- Guides the air piston of a photoresist valve and clamps the valve's diaphragm. Each pump has four, two lying on their sides and two with the cap down: 4,000 a year.
- Datum: the top face of the PTFE valve body, z away from it.
- Body: 23 mm square with a 21 mm recess, chamfered 0.3 mm at its mouth. In it the diaphragm's rim ends at z -2, under a 17 x 1.5 mm O-ring that needs 23% squeeze.
- Piston at half lift, moving ±0.3 mm: 7.9 mm rod from z -2 to 5.3, O-ring at z 1.8; 17.9 mm crown from z 5.3 to 10, O-ring at z 7.8.
- Cap: seats at z 12.5, with a 17.8 mm spigot.
- Four M2.5 screws on an 18 mm square pass through, 100 N each.
- A hose fitting with a 3 mm long M3 stud brings air at up to 0.5 MPa from one side, under the crown.
- If the diaphragm leaks, resist must drain from the lowest point behind it, on the hose side.

At 4,000 a year a small mould pays. Glass-filled PPS withstands leaked solvent and holds its size. The 8 and 18 mm bores are finished by cutting in one set-up, since O-rings run in both.

- The foot stands on the valve body. A 20.9 mm spigot reaches 0.85 mm into the recess and leaves the O-ring 1.15 mm: (1.5 - 1.15) / 1.5 = 23%. The screws therefore cannot crush the diaphragm's rim. A lip inside the ring keeps it in place.
- The wall round the large bore is about 2.5 mm: 0.5 x 18 / (2 x 2.5) = 1.8 MPa.
- A ring-shaped hollow round the rod guide leaves a 2.5 mm floor, near the wall's thickness, while the guide stays 4.5 mm long with its lead-in.
- An 8 mm boss gives depth for a threaded M3 insert. From there a 1.2 mm hole leads in under the crown.
- A 1.2 mm weep hole opens on the same side. The square screw pattern lets the cylinder turn in quarters, so this side can face down when the valve lies on its side.

The model, in FreeCAD:

```python
"""Valve cylinder. Here z starts in the middle of the valve's passage, so the top face of the valve body, the brief's datum, lies at z 8.5."""

import math

import FreeCAD as App
import Part
from FreeCAD import Vector

CLEAR = {2: 2.4, 2.5: 2.9, 3: 3.4, 4: 4.5}
DRAFT, EDGE, ROOT_R = 0.5, 0.3, 0.5
VALVE_W, VALVE_CORNER_R, VALVE_SCREW_PITCH = 23, 2.5, 18
VALVE_TOP = 8.5
RIM_D = 21
RIM_Z = 5
RIM_T = 1.5
VALVE_RING_ROOM = 1.15
RIM_TOP = RIM_Z + RIM_T
SPIGOT_Z = RIM_TOP + VALVE_RING_ROOM
BORE_D, ROD_D, PISTON_PLAY = 18, 8, 0.1
ROD_BORE_Z, BORE_Z, CYLINDER_TOP, LEAD_IN = 8.5, 13, 21, 0.7
ROD_GUIDE_D = 10.4
DRY_ROOM_D = 15
DRY_ROOM_TOP = 10.5
RING_LIP_D = 16.8
RING_LIP_H = 1
PILOT_Z, PILOT_BOSS_X, PILOT_BOSS_D, PILOT_HOLE_Z, PILOT_HOLE_D, WEEP_Z, WEEP_L = 15, 15, 8, 14, 1.2, 10.1, 5
INSERT_D = 4
INSERT_HOLE_L = 4.5
X = Vector(1, 0, 0)
Z = Vector(0, 0, 1)


def half_section(points, rounds=()):
    """The half section of a round piece from (radius, height) corners; rounds are (corner, radius)."""
    radii = dict(rounds)
    corners = [Vector(r, 0, z) for r, z in points]
    pieces = []  # the start, the end and the arc, if any, of each corner
    for i, corner in enumerate(corners):
        radius = radii.get(points[i])
        if radius is None:
            pieces.append((corner, corner, None))
            continue
        back = (corners[i - 1] - corner).normalize()
        ahead = (corners[(i + 1) % len(corners)] - corner).normalize()
        half_angle = back.getAngle(ahead) / 2
        reach = radius / math.tan(half_angle)
        start, end = corner + back * reach, corner + ahead * reach
        middle = corner + (back + ahead).normalize() * (radius / math.sin(half_angle) - radius)
        pieces.append((start, end, Part.Arc(start, middle, end).toShape()))
    edges = []
    for i, (start, end, arc) in enumerate(pieces):
        edges.append(Part.makeLine(pieces[i - 1][1], start))
        if arc:
            edges.append(arc)
    return Part.Face(Part.Wire(edges))


def revolve_outline(outline, rounds=()):
    """The round solid between an outline and the axis."""
    section = half_section([(0, outline[0][1]), *outline, (0, outline[-1][1])], rounds)
    solid = section.revolve(Vector(0, 0, 0), Z, 360)
    if solid.Volume < 0:
        solid.reverse()
    return solid


def drill(place, d, depth):
    """A hole that runs along +x from its place and ends in the drill's point."""
    point = d / 2 / math.tan(math.radians(59))
    return Part.makeCylinder(d / 2, depth, place, X).fuse(Part.makeCone(d / 2, 0, point, place + X * depth, X))


def bore(place, d, depth):
    """A flat-bottomed hole that runs along +x from its place."""
    return Part.makeCylinder(d / 2, depth, place, X)


def lean(height):
    """What a moulded wall of this height loses to draft."""
    return height * math.tan(math.radians(DRAFT))


def valve_screw_pattern():
    p = VALVE_SCREW_PITCH / 2
    return [Vector(x, y, 0) for x in (-p, p) for y in (-p, p)]


def cylinder_section(z):
    """The drafted outline at height z."""
    c = VALVE_W / 2 - VALVE_CORNER_R
    r = VALVE_CORNER_R - lean(abs(z - PILOT_Z))
    arcs = [Part.makeCircle(r, Vector(x, y, z), Z, angle, angle + 90)
            for x, y, angle in ((c, c, 0), (-c, c, 90), (-c, -c, 180), (c, -c, 270))]
    edges = []
    for i, arc in enumerate(arcs):
        edges += [Part.makeLine(arcs[i - 1].Vertexes[-1].Point, arc.Vertexes[0].Point), arc]
    return Part.Wire(edges)


def cylinder_moulding():
    """The cylinder before its bores; it is drafted both ways from the pilot port."""
    lip_z, spigot = SPIGOT_Z - RING_LIP_H, (RIM_D - PISTON_PLAY) / 2
    roof = [(DRY_ROOM_D / 2 - lean(DRY_ROOM_TOP - lip_z), DRY_ROOM_TOP), (ROD_GUIDE_D / 2 + lean(DRY_ROOM_TOP - ROD_BORE_Z), DRY_ROOM_TOP)]
    lip_root, spigot_root = (RING_LIP_D / 2, SPIGOT_Z), (spigot, VALVE_TOP)
    screw_hole = revolve_outline([(CLEAR[2.5] / 2 + lean(abs(z - PILOT_Z)), z) for z in (VALVE_TOP, PILOT_Z, CYLINDER_TOP)])
    upper = Part.makeLoft([cylinder_section(PILOT_Z), cylinder_section(CYLINDER_TOP)], True, True)
    lower = Part.makeLoft([cylinder_section(VALVE_TOP), cylinder_section(PILOT_Z)], True, True)
    boss = Part.makeCylinder(PILOT_BOSS_D / 2, PILOT_BOSS_X, PILOT_PORT, X)
    # the foot stands on the body; the spigot centres it, and presses the diaphragm's rim on its land through an O-ring, which a lip keeps in place
    foot = revolve_outline([(RING_LIP_D / 2, lip_z), lip_root, (spigot, SPIGOT_Z), spigot_root, (spigot + ROOT_R, VALVE_TOP), (spigot + ROOT_R, DRY_ROOM_TOP)],
                           rounds=[(lip_root, EDGE), (spigot_root, EDGE)])
    moulding = upper.multiFuse([lower, boss, foot]).removeSplitter()
    dry_room = revolve_outline([(DRY_ROOM_D / 2, lip_z), *roof, (ROD_GUIDE_D / 2, ROD_BORE_Z)], rounds=[(corner, ROOT_R) for corner in roof])
    moulding = moulding.cut(dry_room)
    for place in valve_screw_pattern():
        moulding = moulding.cut(screw_hole.translated(place))
    return moulding.cut(bore(PILOT_PORT, INSERT_D, INSERT_HOLE_L))


PILOT_PORT, WEEP_HOLE = Vector(-PILOT_BOSS_X, 0, PILOT_Z), Vector(-VALVE_W / 2, 0, WEEP_Z)
PILOT_HOLE = Vector(INSERT_HOLE_L - PILOT_BOSS_X, 0, PILOT_HOLE_Z)

wider, floor = LEAD_IN * math.tan(math.radians(30)), (BORE_D / 2, BORE_Z)
cylinder = cylinder_moulding()
cylinder = cylinder.cut(revolve_outline([(ROD_D / 2, ROD_BORE_Z), (ROD_D / 2, BORE_Z - LEAD_IN), (ROD_D / 2 + wider, BORE_Z), floor,
                                         (BORE_D / 2, CYLINDER_TOP - LEAD_IN), (BORE_D / 2 + wider, CYLINDER_TOP)], rounds=[(floor, ROOT_R)]))
cylinder = cylinder.cut(bore(PILOT_HOLE, PILOT_HOLE_D, PILOT_BOSS_X - INSERT_HOLE_L))
cylinder = cylinder.cut(drill(WEEP_HOLE, PILOT_HOLE_D, WEEP_L))  # it drains the room behind the web from its lowest point

result = cylinder.removeSplitter()
Part.show(result)
```
